A battery crawler carries 1500 kg of equipment on a 20 mm steel deck, 1010 mm square with a 322 mm round opening, which rests on a steel cross member at each end. This part runs fore and aft beneath the deck, from one cross member to the other, and keeps the plate from sagging. Its screws also hold the deck to the chassis, as nothing else does. There is one on each side, so 120 are needed a year. Measured from the deck's centre, the cross members' facing walls stand at ±422 mm, the deck has blind M10 threads 13.5 mm deep at 280 mm to the side and at 0, ±180 and ±360 mm along, the equipment bears at about ±177 mm along, and 65 mm is free below the deck in wet, dirty surroundings.

The deck needs depth below it, and a flat face to be screwed to. Angle 50 × 50 × 5 in S235 gives both from stock, with only sawing and drilling. It is 844 mm long, to fit between the walls, where its ends are welded.

One leg lies against the deck, the other hangs down 50 of the 65 mm. Beside the opening the deck has a second moment of about 46 cm⁴ and the two angles 22, so they take a third of the bending. With 7.36 kN at 245 mm from each wall that is 0.29 kN m apiece, or about 100 MPa with a screw hole taken off.

The five holes are 11 mm, for M10 with play. They sit 30 mm from the heel, which leaves 17 mm between a 16 mm screw head and the hanging leg for the tool.

The part in CadQuery (millimetres):

```python
"""Deck stiffener. Along z, its heel on the axis; the leg along x takes the screws.

As fitted, y points down from the deck's underside, x points outward, and the heel is 250 to the side of the deck's centre.
"""

import cadquery as cq

STIFFENER = 50
STIFFENER_T = 5
STIFFENER_GAUGE = 30
DECK_SCREW_YS = (-360, -180, 0, 180, 360)
FACE_Y = 502
BEAM_DEPTH = 80
SCREW_PLAY = {3: 3.4, 4: 4.5, 5: 5.5, 6: 6.6, 8: 9, 10: 11, 12: 13.5, 20: 22}  # ISO 273 clearance holes
STIFFENER_L = 2 * (FACE_Y - BEAM_DEPTH)

angle = (
    cq.Workplane("XY")
    .polyline([
        (0, 0),
        (STIFFENER, 0),
        (STIFFENER, STIFFENER_T),
        (STIFFENER_T, STIFFENER_T),
        (STIFFENER_T, STIFFENER),
        (0, STIFFENER),
    ])
    .close()
    .extrude(STIFFENER_L / 2, both=True)
)
screw_holes = (
    cq.Workplane("XZ")
    .pushPoints([(STIFFENER_GAUGE, y) for y in DECK_SCREW_YS])
    .circle(SCREW_PLAY[10] / 2)
    .extrude(-STIFFENER_T)
)

result = angle.cut(screw_holes)
```
